- Job: turn the main belt of a linear axis, moving it 120 mm a turn without slip.
- Belt: HTD 5M, 25 mm wide, wrapped half round the pulley. All positions are from its middle.
- Shaft: 15 mm, with a key 5 x 5 x 25 centred on the belt and standing 2 mm out. A collar stops the pulley 15.5 mm to the left. To the right the shaft is plain as far as a bearing at 22 mm, so nothing there holds the pulley.
- Two guide rings, bore 31.1 mm and 1.5 mm thick, belong at the ends of the teeth and stay on for life.
- Housing: an opening 44 mm wide and 47 mm high. The pulley enters from the rear before the shaft, and only the rear stays open to tools.
- Peak torque 11.4 N m, reversing; belt pull up to 1,800 N.
- Dry, some paper dust.
- Yearly need: 500.

120 mm a turn at 5 mm pitch means 24 teeth. Toothed 6061 bar is available with that profile, so I saw it to length, turn the ends and bore, and broach the keyway. No teeth have to be cut.

Half a wrap engages 12 teeth. Peak pull is 11.4 / 0.0191 = 597 N, or 50 N a tooth. On the key it is 11,400 / 7.5 = 1,520 N over 2 x 20 mm, 38 MPa, which aluminium bears.

The toothed face is 27 mm wide, 1 mm more than the belt at each side. A 31 mm spigot at each end centres a guide ring and is staked over it. The tooth grooves reach down to 32.9 mm diameter, so a solid step remains behind each ring.

An M4 set screw, a quarter turn from the key, stops the pulley from creeping along the shaft. It goes in through a tooth groove in the middle, where the open rear gives access. An 8 mm screw ends 0.9 mm below the groove's bottom, clear of the belt.

The part in build123d (millimetres):

```python
"""Drive pulley."""

import math
from dataclasses import dataclass
from build123d import *

REAR = (0, 1, 0)
HANGS = (Align.CENTER, Align.CENTER, Align.MAX)
PITCH = {3: 0.5, 4: 0.7, 5: 0.8, 6: 1}


@dataclass
class Holes:
    """Like holes in the face that looks along `way`. A blind thread's core goes three pitches deeper, or on as a passage."""
    way: tuple
    at: list
    d: float
    depth: float
    kind: str = "drill"  # or tap, ream
    blind: bool = False
    bore: tuple = (0, 0)  # counterbore: diameter, depth
    sink: float = 0
    passage: float = 0  # depth from the face


def pm(half, middle=0):
    return [middle - half, middle + half]


def grid(*axes):
    xs, ys, zs = (a if isinstance(a, list) else [a] for a in axes)
    return [(x, y, z) for x in xs for y in ys for z in zs]


TOOTH = 5
CORD = 0.57
GROOVE_R = 1.6
GROOVE_DEPTH = 2.1
TIP_R = 0.45
MAIN_TEETH = 24
MAIN_BELT_W = 25
MAIN_FACE = MAIN_BELT_W + 2
MAIN_FLANGE = (31, 43)
FLANGE_T = 1.5
BEAD = 0.5
UPSET = 0.1
MAIN_HUB = MAIN_FACE / 2 + FLANGE_T + BEAD
KEY_W = 5
KEY_IN_HUB = 2.3


def tip_radius(teeth):
    return teeth * TOOTH / (2 * math.pi) - CORD


LARGE_BEARING = (15, 21.4, 35, 11)
DRIVE_SET = Holes(REAR, grid(0, tip_radius(MAIN_TEETH), 0), 4, 12, "tap")


def drill(*groups):
    for h in groups:
        with Locations(*[Plane(p, z_dir=h.way) for p in h.at]):
            Cylinder(h.d / 2, h.depth, align=HANGS, mode=Mode.SUBTRACT)
            if h.blind:
                core, more = {"tap": (h.d - PITCH.get(h.d, 0), 3 * PITCH.get(h.d, 0)), "ream": (h.d - 0.2, 1), "drill": (h.d, 0)}[h.kind]
                deep = h.passage or h.depth + more
                Cylinder(core / 2, deep, align=HANGS, mode=Mode.SUBTRACT)
                with Locations((0, 0, -deep)):
                    Cone(0, core / 2, 0.3 * core, align=HANGS, mode=Mode.SUBTRACT)
            if h.bore[0]:
                Cylinder(h.bore[0] / 2, h.bore[1], align=HANGS, mode=Mode.SUBTRACT)
            if h.sink:
                Cone(h.d / 2, h.sink - h.d / 2, h.sink - h.d, mode=Mode.SUBTRACT)


def block(xs, ys, zs, mode=Mode.ADD):
    with Locations((sum(xs) / 2, sum(ys) / 2, sum(zs) / 2)):
        Box(*(abs(b - a) for a, b in (xs, ys, zs)), mode=mode)


def rod(d, z0, z1, mode=Mode.ADD):
    with Locations((0, 0, (z0 + z1) / 2)):
        Cylinder(d / 2, abs(z1 - z0), mode=mode)


def toothed_section(teeth):
    with BuildSketch() as rim:
        Circle(tip_radius(teeth))
        with PolarLocations(tip_radius(teeth) - GROOVE_DEPTH + GROOVE_R, teeth):
            Circle(GROOVE_R, mode=Mode.SUBTRACT)
        fillet(rim.vertices(), TIP_R)
    return rim.sketch


def keyed_bore(d, start, end):
    rod(d, start, end, Mode.SUBTRACT)
    block((0, d / 2 + KEY_IN_HUB), pm(KEY_W / 2), (start, end), Mode.SUBTRACT)


def main_pulley(staked):
    """Its spigots are staked over the flanges."""
    with BuildPart() as wheel:
        extrude(toothed_section(MAIN_TEETH), MAIN_FACE / 2, both=True)
        rod(MAIN_FLANGE[0], *pm(MAIN_HUB + (0 if staked else UPSET)))
        if staked:
            for s in pm(1):
                rod(MAIN_FLANGE[0] + 2 * BEAD, s * (MAIN_HUB - BEAD), s * MAIN_HUB)
    return wheel.part


staked = True

with BuildPart() as wheel:
    add(main_pulley(staked))
    keyed_bore(LARGE_BEARING[0], *pm(MAIN_HUB + UPSET))  # keyed hub 15
    drill(DRIVE_SET)

result = wheel.part
```
